Two of these jaws face each other in a rivet gun and grip the rivet's stem, so 100,000 are needed a year. They slide in a hardened case whose cone narrows forwards at 10° a side, from a 9.5 mm bore to a 6 mm mouth. Stems measure 1.5 to 2.8 mm, and the jaws must open to 3.2 mm. The hardest pull is 6.2 kN, shared by the pair.

To open them, a fixed 5 mm nosepiece tail meets their front ends; its face slopes 30° from the crosswise plane. From behind, a sprung wedge 6.6 mm wide, sloping 25° from that plane, keeps them forward and helps to part them. The jaws are loose, oiled, and must not slip on a steel stem.

Each jaw takes 3.1 kN, and the cone turns that into a squeeze of about 3100 / tan 17° = 10 kN, with friction at 0.12. Teeth must bite steel under that, so I use case-hardened 16MnCr5: a hard skin on a tough core. Metal injection moulding forms the teeth directly and sinters the jaw on its flat split face.

The jaw is 10 mm long: half of a cone that grows from 4.6 to 7 mm, then half of a cylinder. A flat along its back leaves two lines of contact, 30° to each side, so it sits steadily and beds in without grinding. The groove's radius is 1.4 mm, to suit the largest stem, and the shut pair leave 1 mm, which holds the smallest. Ten teeth at 0.75 mm pitch, 0.3 mm high, have their steep flanks to the rear, where they pull. Flat bevels at 30° in front and 25° behind meet the tail and the wedge, and the heel is chamfered.

The part in OpenSCAD (millimetres):

```openscad
// Jaw.

$fn = 96;

TAIL_BEVEL = 30;
TAPER = 10;  // a side
SLOPE = tan(TAPER);
JAW_L = 10;
JAW_TIP_D = 4.6;
JAW_D = 7;
JAW_HEEL = 0.4;
JAW_MOUTH = 1.8;  // the width of its flat front bevel, by which the nosepiece spreads it
JAW_FLAT = 30;  // a flat along each back leaves two lines of contact, so far to each side
JAW_SHUT = 1;  // between the shut jaws' teeth
GROOVE_R = 1.4;  // and their radius
TEETH = 10;
TOOTH_PITCH = 0.75;
TOOTH_H = 0.3;
WEDGE = 25;  // the pusher's nose and the jaws' rear bevels
WEDGE_D = 6.6;
WEDGE_H = WEDGE_D / 2 * tan(WEDGE);

// On the +y side of its split face: the cone that fits the case, the round behind it,
// and its chamfered heel, between the front and rear bevels.
module jaw_form() {
    tip = JAW_TIP_D / 2;
    back = JAW_D / 2;
    flat = cos(JAW_FLAT);
    intersection() {
        rotate_extrude()
            polygon([
                [0, 0],
                [tip, 0],
                [back, (back - tip) / SLOPE],
                [back, JAW_L - JAW_HEEL],
                [back - JAW_HEEL, JAW_L],
                [0, JAW_L]
            ]);
        rotate([90, 0, 90])
            linear_extrude(2 * JAW_D, center = true)
                polygon([
                    [0, JAW_MOUTH * tan(TAIL_BEVEL)],
                    [JAW_MOUTH, 0],
                    [flat * tip, 0],
                    [flat * (tip + SLOPE * JAW_L), JAW_L],
                    [WEDGE_D / 2, JAW_L],
                    [0, JAW_L - WEDGE_H]
                ]);
    }
}

// The teeth have their steep flank to the rear, where they pull on the mandrel.
module groove() {
    crests = [for (k = [0 : TEETH - 1]) 0.9 + k * TOOTH_PITCH];
    teeth = [for (z = crests) each [[GROOVE_R, z], [GROOVE_R + TOOTH_H, z + 0.2]]];
    rotate_extrude()
        polygon([
            [0, 0],
            [GROOVE_R + TOOTH_H, 0],
            each teeth,
            [GROOVE_R + TOOTH_H, JAW_L],
            [0, JAW_L]
        ]);
}

module jaw() {
    difference() {
        jaw_form();
        translate([0, JAW_SHUT / 2 - GROOVE_R, 0])
            groove();
    }
}

jaw();
```
